Two rod antennas, 334 mm tall, and a cable connector stand on the 3.5 mm plastic deck of a survey boat, and this part backs them from below; 150 a year. From its centre, the antenna sockets sit 80 mm to each side, with bodies up to 16 mm thick and four M3 screws on an 18.2 mm square that reach 4.5 mm below the deck, and the connector sits 6 mm aft on the centre line, with a 4 mm lead and M3 screws 13 mm to each side that reach 3.5 mm below it. The deck is flat from 40 mm aft to 28 mm forward, the air is damp, and a branch may pull 20 N at an antenna's tip.

A branch puts 20 × 0.334 = 6.7 N m on a socket, and across an 18.2 mm pitch that pulls about 180 N on each of two screws. Threads in 3.5 mm of plastic would not last, and loose nuts can't be held once the deck is glued on. One tapped strip serves all ten screws and spreads the load between the antennas.

It is 5 mm aluminium 5052, laser-cut, then drilled and tapped M3. The thickness takes the full 4.5 mm of the longer screws.

At 34 × 192 it leaves about 7 to 8 mm from the outer screws to the edge. The sockets pass through holes of 16.5 and the connector's lead through one of 8. The corners are rounded at 4.

The model, in FreeCAD:

```python
"""Antenna strip."""

import math
import FreeCAD as App
import Part
from FreeCAD import Vector

BACKING_T = 5
CLEAR = {3: 3.4, 4: 4.5, 5: 5.5, 6: 6.6, 12: 12.5, 16: 16.5}
ANTENNA_X = 376
ANTENNA_Y = 80
SOCKET_PITCH = 18.2
OUTLET_X, OUTLET_PITCH, OUTLET_HOLE, ANTENNA_STRIP = 370, 26, 8, (34, 192)
SOCKET_SCREWS = [(a * SOCKET_PITCH / 2, s * ANTENNA_Y + b * SOCKET_PITCH / 2) for s in (-1, 1) for a in (-1, 1) for b in (-1, 1)]
OUTLET_SCREWS = [(OUTLET_X - ANTENNA_X, s * OUTLET_PITCH / 2) for s in (-1, 1)]


def ring_of(count, radius, start=0):
    return [(radius * math.cos(a), radius * math.sin(a)) for a in (math.radians(start + 360 * k / count) for k in range(count))]


def slab(length, width, radius, thickness):
    box = Part.makeBox(length, width, thickness, Vector(-length / 2, -width / 2, 0))
    corners = [e for e in box.Edges if e.BoundBox.ZLength > thickness / 2]
    return box.makeFillet(radius, corners)


thickness = BACKING_T
holes = [(ring_of(2, ANTENNA_Y, 90), CLEAR[16]), ([(OUTLET_X - ANTENNA_X, 0)], OUTLET_HOLE), (SOCKET_SCREWS + OUTLET_SCREWS, 3)]

plate = slab(*ANTENNA_STRIP, 4, thickness)
for places, d in holes:
    for x, y in places:
        plate = plate.cut(Part.makeCylinder(d / 2, thickness + 2, Vector(x, y, -1)))

result = plate
Part.show(result)
```
